Job: the rear wall of the box-shaped post that carries a glass lifter's boom.

Datum: the boom's pivot axis; z up along the post, x to the rear, y across.

- Two side walls, 100 over their outer faces, end at x = 55, where this wall closes the box.
- The foot stands between two chassis plates with 300 between their faces. These reach up to z = -320, and the post ends at z = -600.
- The boom pulls the pivot forward with up to 56 kN, square to the post.
- Fully raised, the boom's flat underside lies 48 from the pivot axis, its normal leaning 46° to the rear of the post's axis. Keep 5 clear.
- A console's support tube, 40 high, is welded across the rear face at z = -288.

Outdoor use. 200 a year.

Bending puts this wall in tension. Just above the foot, at z = -260, the moment is 56 × 0.26 = 14.6 kN·m. With the front and rear walls about 135 mm apart, that is a pull of 108 kN. A 15 mm plate, 100 wide, carries it at 72 MPa, a fifth of the yield of S355.

The plate is laser-cut flat and welded into the post. Above, it is as wide as the side walls; from z = -260 to -320 it widens to 300 to meet the chassis plates, so the force spreads into long welds along the foot. A 20 mm radius eases each inner corner, where the stress would otherwise peak.

The top stops at z = -15. Its outer rear edge is then 40 mm from the pivot, measured along the raised boom's normal, which leaves 8 mm under the boom. There are no holes; the console's tube is welded to the plain face.

CAD program (build123d, mm):

```python
"""Post rear. Here x = 0 is the wall's rear face, 70 behind the pivot axis; z is measured from that axis, y from the post's middle."""

from build123d import *

PLATE = 15
TOWER_Y = 150
POST_Y = 50
POST_LENGTH = 600
POST_REAR_TOP = -15
FOOT_TOP = -320
FOOT_SHOULDER = -260


def outline(*corners):
    """A face through corners (u, v), or (u, v, radius) where the corner is rounded."""
    face = Face(Wire.make_polygon([(u, v, 0) for u, v, *_ in corners]))
    for u, v, *radius in corners:
        if radius:
            face = face.fillet_2d(radius[0], [face.vertices().sort_by_distance((u, v, 0))[0]])
    return face if face.normal_at().Z > 0 else -face


def post_wall(top):
    half = [(TOWER_Y, -POST_LENGTH), (TOWER_Y, FOOT_TOP), (POST_Y, FOOT_SHOULDER, 20), (POST_Y, top)]
    return outline(*half, *[(-y, *rest) for y, *rest in half[::-1]])


with BuildPart() as p:
    with BuildSketch(Plane.YZ):
        add(post_wall(POST_REAR_TOP))
    extrude(amount=-PLATE)

result = p.part
```
